Two battery rows stand back to back under a shelf, their backs 1.5 apart. We need the piece between them. It stops both rows and supports the middle of the shelf, a 1.5 mm steel deck 186 wide that is held at its sides and loaded with 316 N over 455 of length.

Measure from the deck's underside, on the centreline. The floor is 169.5 down. The end walls are 470 apart, each with an upright slot 2.5 × 21.5, centred 99.5 down. Against one of them, inside the 470, hangs the deck's end flange, 1.5 thick and reaching 18.5 down. Three M4 screws come through the deck 12 to one side, at mid-length and 180 either way. Above the blocks, 18 of height is free.

The rows normally press equally. With one row out, the other pushes with up to 140 N, about 130 down. 6,000 a year, three to a cabinet.

Only 1.5 is free between the rows, so the divider is a single 1.5 mm sheet of DX51D, laser-cut and folded once.

The deck alone, taken as a strip 186 wide, would sag about 1 mm in the middle. The upright web limits that. It hangs from the deck and keeps its middle straight; should it sink by 0.75, its tabs come to rest in the walls' slots. Its top flange, 440 × 22, lies in the free height above the blocks and holds three clinch nuts for the screws.

A tab at each end, 20 high and 5 long, enters the wall's slot. The body ends 2 before each wall, which leaves 0.5 to the deck's end flange, and 2 above the floor, so the tabs alone locate its lower part. Their corners are chamfered 1.5 to find the slots.

With one row out, 140 N bends the web sideways. Held at the deck alone it would bow nearly 4 mm at the load; the tabs reduce that. I accept this, as it happens only during a battery change.

CAD program (OpenSCAD, mm):

```openscad
// Divider. Back stop of two rows, and the web that stiffens the shelf above them

$fn = 96;

FRAME = 1.5;
CLINCH_4 = 5.4;
TIER_PITCH = 171;
STOP_Y = 22;
BAY_L = 470;
BULKHEAD_Y = STOP_Y + BAY_L;
STOP_RISE = 70;
DIVIDER_FLANGE = [440, 22];
DIVIDER_GAP = 2;
DIVIDER_TAB = [5, 20];
DIVIDER_SCREW_X = 12;
DIVIDER_SCREW_Y = [-180, 0, 180];

floor_z = FRAME - TIER_PITCH;
length = BULKHEAD_Y - STOP_Y - 2 * DIVIDER_GAP;
eps = 0.01;

// A rectangle between two pairs of limits.
module span(x0, x1, y0, y1) {
    translate([x0, y0]) square([x1 - x0, y1 - y0]);
}

// A square bend and its leg along +x, with the sharp outside edge on the y axis.
// The foot of the bend runs eps into the web.
module flange(length, height, t) {
    step = 360 / $fn;
    rotate([90, 0, 0])
        linear_extrude(length, center = true)
            polygon(concat(
                [for (a = [180 : -step : 90]) 2 * t * [1 + cos(a), -1 + sin(a)]],
                [[height, 0], [height, -t]],
                [for (a = [90 : step : 180]) t * [2 + cos(a), -2 + sin(a)]],
                [[t, -2 * t - eps], [0, -2 * t - eps]]
            ));
}

// Round holes down through the sheet from points on its top face.
module pierce(d, points, t = FRAME) {
    for (p = points)
        translate([p[0], p[1], -t - eps]) cylinder(d = d, h = t + 2 * eps);
}

// Web with a chamfered tab at each end
module web() {
    tab_l = length + 2 * DIVIDER_TAB[0];
    rotate([90, 0, 90])
        linear_extrude(FRAME, center = true) {
            span(-length / 2, length / 2, floor_z + DIVIDER_GAP, -2 * FRAME);
            translate([0, floor_z + STOP_RISE])
                hull() {
                    square([tab_l, DIVIDER_TAB[1] - 2 * FRAME], center = true);
                    square([tab_l - 2 * FRAME, DIVIDER_TAB[1]], center = true);
                }
        }
}

module divider() {
    difference() {
        union() {
            web();
            translate([-FRAME / 2, 0, 0])
                flange(DIVIDER_FLANGE[0], DIVIDER_FLANGE[1], FRAME);
        }
        pierce(CLINCH_4, [for (y = DIVIDER_SCREW_Y) [DIVIDER_SCREW_X, y]]);
    }
}

divider();
```
